A motorised arm orthosis holds the forearm between rigid saddles. This piece goes between the upper rear saddle and the skin.

- The saddle's hollow has a radius of 75 mm across the arm and is straight along it. Its outline is 65 mm across by 50 mm along, with 17 mm corners.
- Measured from the middle of that outline, six pockets for M3 nuts open into the hollow, 13 mm to either side and at 0 and ±16 mm along the arm. The skin must not touch them.
- The gap between saddle and arm is 3 mm.
- The clamp latches with about 5 N on the saddle and stays on for two hours at a time.
- It meets sweat, and must come off for a change without tools.
- 20 a year, each for one wearer.

The skin needs something soft that doesn't soak up sweat, so this is closed-cell foam, 3 mm thick. It is cut flat by laser, since a die isn't worth making for 20 a year, and then pressed into the 75 mm hollow, a bend that thin foam follows by itself. Adhesive tape holds it, so it peels off for a change.

It is 45 mm long, which leaves 2.5 mm of saddle at each end, and 50 mm wide along the curve. That covers all six nut pockets: the outermost reach about 19 mm along the arm and 16 mm across. The 11 mm corners stay inside the saddle's rounded ones, so no foam overhangs to catch on a sleeve. Over this area, 5 N is only about 2 kPa on the skin.

The model, in CadQuery:

```python
"""Rear liner."""

import math
import cadquery as cq


class Pad:
    """Sizes of a saddle that the foam takes: length, hollow and liner (its thickness)."""

    def __init__(self, length, hollow, liner):
        self.length = length
        self.hollow = hollow  # radius of the skin side
        self.liner = liner


REAR_PAD = Pad(50, 75, 3)
LINER_INSET, LINER_HALF, LINER_CORNER = 2.5, 25, 11  # short of the saddle at each end, half the width along the curve, corner radius


def polar(radius, angle):
    """A point at an angle from the upright."""
    return (radius * math.sin(math.radians(angle)), radius * math.cos(math.radians(angle)))


p = REAR_PAD

half = math.degrees(LINER_HALF / p.hollow)
length = p.length - 2 * LINER_INSET
inner, outer = p.hollow - p.liner, p.hollow

result = (
    cq.Workplane("XZ", origin=(0, length / 2, -p.hollow))
    .moveTo(*polar(inner, -half))
    .threePointArc(polar(inner, 0), polar(inner, half))
    .lineTo(*polar(outer, half))
    .threePointArc(polar(outer, 0), polar(outer, -half))
    .close()
    .extrude(length)
    .edges("%LINE and (not |Y)")
    .fillet(LINER_CORNER)
)
```
